- Steadies the toes of two neighbouring rake tines against sideways knocks, while loose soil still drops between them.
- Datum: the middle of the flat front face of a 60 mm square beam, which it stands on at right angles.
- Tines: 10 mm plates whose facing sides are 163 mm apart. Their points lie 254 mm out from the beam's face and 55 mm above the datum.
- Room: up to 200 mm out, the tines' sides reach at least 16 mm above and 24 mm below the datum plane. Stay inside that.
- Sideways knocks have no set figure.
- Buried in wet soil and stones in use.
- Needed: 2,500 a year.

Left alone, each tine is a 10 mm plate standing about 255 mm out from the beam, and it bends easily sideways. A brace 150 mm long, welded down both tines and along the beam, leaves only about 105 mm free behind the point.

A full rectangle would carry soil, so the middle is cut away in a vee. The legs taper to 10 mm at their tips. In the middle, 44 mm of web is left at the beam, including the 15 mm radius at the root of the vee, which avoids a sharp notch there.

It is 6 mm S355, laser cut. The brace is 163 mm wide, the full distance between the tines, so both edges can be fillet welded. With 2,500 needed a year, a flat shape with no bends or drilling keeps it cheap.

CAD program (OpenSCAD, mm):

```openscad
// Toe brace. Runs from the beam down both tines of a bay; the vee lets soil through.
//
// x runs out from the beam's face. The origin, halfway through the sheet, sits 3 mm below the datum,
// so that the brace's upper face is level with the datum.

$fn = 96;

PLATE = 10;
SHEET = 6;
TINE_PITCH = 173;
BAY_W = TINE_PITCH - PLATE;
BRACE_L = 150;
BRACE_WEB = 30;
BRACE_TIP = 10;
BRACE_R = 15;

half = BAY_W / 2;

module brace() {
    linear_extrude(height = SHEET, center = true)
        offset(r = -BRACE_R)
            offset(delta = BRACE_R)
                polygon([
                    [0, half],
                    [0, -half],
                    [BRACE_L, -half],
                    [BRACE_L, BRACE_TIP - half],
                    [BRACE_WEB, 0],
                    [BRACE_L, half - BRACE_TIP],
                    [BRACE_L, half]
                ]);
}

brace();
```
